Between the fibre-board wall of an electric pit furnace and its round steel shell, this part adds insulation and covers the boards' level joints from behind. The shell is 945 mm in inside radius and the boards' backs 925 mm; stiffeners 20 mm thick stand 18° either side of the part's middle, and the space is 2,120 mm high from floor plate to deck. A round air passage of 90 mm crosses it, centred 1,847 mm above the floor plate and 9° anticlockwise of the middle seen from above, and carries hot air out when a furnace that works at up to 580 °C is cooled; about 240 W/m² leaks through the wall in service, the shell must stay below 60 °C in a 25 °C hall, and 80 pieces are needed a year.

A soft sheet suits this place: it bends to the shell by hand and takes up small errors between a rolled shell and stacked boards. I choose mineral wool felt, good to 650 °C, because the edge of the air passage meets hot air during cooling.

It is 20 mm thick and fills the space. At about 0.05 W/m K it takes 240 × 0.02 / 0.05 = 96 K of the temperature drop, which helps to keep the shell cool.

One piece runs the full 2,120 mm, so no level joint in the boards has a joint in the felt behind it. Its arc of 34.7°, about 566 mm at mid-thickness, fits between the stiffeners with about 1 mm to spare in all.

The window is a 90 mm square, 147 mm along the arc from the middle. Four straight cuts clear the round passage. The sheet is cut flat and needs no forming.

The part in CadQuery (millimetres):

```python
"""Outlet felt."""

from math import degrees
import cadquery as cq

SHELL_R, SHELL_T, DECK_Z = 950, 5, 2200
BASE_H = 60
FLOOR_T = 8
FLOOR_Z = BASE_H + FLOOR_T
INSIDE_R = SHELL_R - SHELL_T
DECK_T = 12
SHELL_H = DECK_Z - DECK_T - FLOOR_Z
OUTLET_START = 201
OUTLET_Z = 1915
BOX_ANGLE = 192
FELT_T, FELT_ARC = 20, 34.7  # between shell and blocks, from stiffener to stiffener
COLD_R = INSIDE_R - FELT_T
OUTLET_HOLE = 90


def about(width, middle=0):
    return middle - width / 2, middle + width / 2


OUTLET_WINDOW = (OUTLET_HOLE, OUTLET_HOLE, OUTLET_START - BOX_ANGLE, OUTLET_Z)  # width, height, angle from the sector's middle, level


def felt_patch(arc, angle, zs):
    return (
        cq.Workplane("XZ")
        .moveTo(COLD_R, zs[0])
        .rect(FELT_T, zs[1] - zs[0], centered=False)
        .revolve(arc, (0, 0, 0), (0, 1, 0))
        .rotate((0, 0, 0), (0, 0, 1), angle - arc / 2)
    )


wide, tall, angle, z = OUTLET_WINDOW

result = felt_patch(FELT_ARC, 0, (0, SHELL_H)).cut(
    felt_patch(degrees(wide / (COLD_R + FELT_T / 2)), angle, about(tall, z - FLOOR_Z))
)
```
